A pump's keypad, display and circuit board share this part, which is floor, sloping front and back of a desktop controller. A hood 267 mm wide inside, 255 long, with its ceiling 112.5 above the part's underside, fits over it with M4 side screws 15 up, 21 and 234 from the hood's front. The front slopes at 53° from a corner 3 behind the hood's front and 19 up; from that corner's middle, across and up the slope, it takes a stuck-on 248×98 keypad at (0, 61), its tail at (−74, 88), a 141×23 display window at (33.5, 91.5) with screws 158×20 apart, a 13×19.4 rocker at (−107, 42), and a board screwed at −85, −1 and 112 across, 16 and 70 up. Both boards sit 8 mm behind the face on M3 screws; the back has 25- and 9-pin D-subs at x −90, 42 and 77 up. Yearly number: 400.

All the electrics hang on one piece, so they can be wired and tested with the hood off. It is a single strip of 1.5 mm DC01 steel, laser-cut, bent into back, floor, a short upright front and the 116 mm long slope, then painted.

The keypad needs an unbroken face, so no screw may come through from the front. Ten 4.2 mm holes take clinched standoffs, 8 mm long, which hold board and display from behind and lie flush under the keypad. The display window, the rocker and the keypad's tail have their own cut-outs.

Flanges 22 mm high turn up at the sides and carry clinch nuts for the hood's screws. They measure 267 mm over their outsides, to fill the hood, and stop 10 mm short of front and back so that the bends stay free of each other. The bend below the slope has a 12 mm inside radius.

The part in CadQuery (millimetres):

```python
"""Controller pan."""

import math
import cadquery as cq

CLEAR = {3: 3.4, 4: 4.5, 5: 5.5, 6: 6.6, 8: 9}
CLINCH = {3: 4.2, 4: 5.4, 6: 8.7}  # holes for clinch standoffs and nuts
BOTH = (1, -1)
WIDTH = 270
SHEET = 1.5
INNER = WIDTH / 2 - SHEET
BASE_TOP = 135
CTL_FLANGE = 22
FLANGE_END = 10
ROCKER_CUT = (13, 19.4)
DSUB = {9: (17, 25, 31), 25: (39, 47, 53)}  # IEC 60807 D-sub: shell, screw centres, flange
DSUB_REAR = {9: (19.3, 10.7), 25: (41.3, 10.7)}  # its rear shell, which passes the panel
CTL_FOOT = 8
CTL_TOP = 257
CTL_DEPTH = 255
CTL_RECESS = 3
CTL_Z, CTL_REAR = BASE_TOP + CTL_FOOT, CTL_DEPTH - CTL_RECESS
KNEE_Z = 162
KNEE_R = 12
SLOPE = 53
PANEL_L = 116
HOOD_SCREWS = [(21, 158), (234, 158)]
CTL_SOCKETS = [(25, -90, 185), (9, -90, 220)]  # pump and RS-232
FIELD_V = 42
STANDBY_U = -107
WINDOW, WINDOW_AT, DISPLAY_HOLES = (141, 23), (33.5, 91.5), (158, 20)
TAIL_AT = (-74, 88)
TAIL_SLOT = (22, 4)
BOARD_POSTS = [(u, v) for v in (16, 70) for u in (-85, -1, 112)]
DISPLAY_POSTS = [(WINDOW_AT[0] + s * DISPLAY_HOLES[0] / 2, WINDOW_AT[1] + t * DISPLAY_HOLES[1] / 2) for s in BOTH for t in BOTH]


def outline(points):
    """A closed sketch; a third number rounds that corner."""
    sketch = cq.Sketch().polygon([p[:2] for p in [*points, points[0]]])
    for x, y, radius in [p for p in points if len(p) == 3]:
        sketch = sketch.reset().vertices(cq.selectors.NearestToPointSelector((x, y, 0))).fillet(radius)
    return sketch.reset()


def folded(points, t):
    """The section of a bent sheet, from the corners of its outer face taken anticlockwise; a third number is an inside radius."""
    corners, radii = [cq.Vector(*p[:2]) for p in points], [(*p, t)[2] for p in points[1:-1]]
    ways = [(b - a).normalized() for a, b in zip(corners, corners[1:])]
    normals = [cq.Vector(-d.y, d.x) for d in ways]
    inner = [p + (m + n) * (t / (1 + m.dot(n))) for p, m, n in zip(corners, [normals[0], *normals], [*normals, normals[-1]])]
    outside, inside = [[(side[0].x, side[0].y), *[(p.x, p.y, r + more) for p, r in zip(side[1:], radii)], (side[-1].x, side[-1].y)]
                       for side, more in ((corners, t), (inner, 0))]
    return outline(outside + inside[::-1])


def side_flanges(pan, t, height, front, rear, screws):
    """Turns up both sides of a pan between relief slots, with holes for clinch nuts."""
    middle, length = (front + rear) / 2, rear - front - 2 * FLANGE_END
    reliefs = (
        cq.Workplane("XY")
        .pushPoints([(INNER, middle), (-INNER, middle)])
        .box(5 * t, length + 2 * t, t, centered=(True, True, False))
    )
    section = folded([(-INNER, height), (-INNER, 0), (INNER, 0), (INNER, height)], t)
    flanges = cq.Workplane("XZ", origin=(0, middle, 0)).placeSketch(section).extrude(length / 2, both=True)
    holes = cq.Workplane("YZ").pushPoints(screws).circle(CLINCH[4] / 2).extrude(WIDTH, both=True)
    return pan.cut(reliefs).union(flanges).cut(holes)


def dsub_shell(width, height):
    lean = height * math.tan(math.radians(10))
    return outline([(lean - width / 2, -height / 2, 2), (width / 2 - lean, -height / 2, 2), (width / 2, height / 2, 2), (-width / 2, height / 2, 2)])


# the panel's face: x across, y up the slope
knee, slope = KNEE_Z - CTL_Z, math.radians(SLOPE)
face = cq.Plane(origin=(0, CTL_RECESS, knee), xDir=(1, 0, 0), normal=(0, -math.sin(slope), math.cos(slope)))
brow = face.toWorldCoords((0, PANEL_L, 0))
section = [(brow.y, brow.z), (CTL_RECESS, knee, KNEE_R), (CTL_RECESS, 0), (CTL_REAR, 0), (CTL_REAR, CTL_TOP - SHEET - 0.3 - CTL_Z)]

pan = cq.Workplane("YZ").placeSketch(folded(section, SHEET)).extrude(INNER - SHEET - 0.3, both=True)
pan = side_flanges(pan, SHEET, CTL_FLANGE, CTL_RECESS, CTL_REAR, [(y, z - CTL_Z) for y, z in HOOD_SCREWS])

window = cq.Sketch().push([WINDOW_AT]).rect(*WINDOW).reset().vertices().fillet(2).reset()
pan = (
    pan.cut(cq.Workplane(face).placeSketch(window).extrude(-SHEET))
    .cut(cq.Workplane(face).pushPoints([(STANDBY_U, FIELD_V)]).rect(*ROCKER_CUT).extrude(-SHEET))
    .cut(cq.Workplane(face).pushPoints([TAIL_AT]).slot2D(*TAIL_SLOT).extrude(-SHEET))
    .cut(cq.Workplane(face).pushPoints(BOARD_POSTS + DISPLAY_POSTS).circle(CLINCH[3] / 2).extrude(-SHEET))
)

for pins, x, z in CTL_SOCKETS:
    at = (x, CTL_REAR, z - CTL_Z)
    shell = dsub_shell(DSUB_REAR[pins][0] + 2, DSUB_REAR[pins][1] + 0.9)
    pan = pan.cut(cq.Workplane("XZ", origin=at).placeSketch(shell).extrude(SHEET))
    pan = pan.cut(cq.Workplane("XZ", origin=at).slot2D(DSUB[pins][1] + CLEAR[3], CLEAR[3]).extrude(SHEET))

result = pan
```
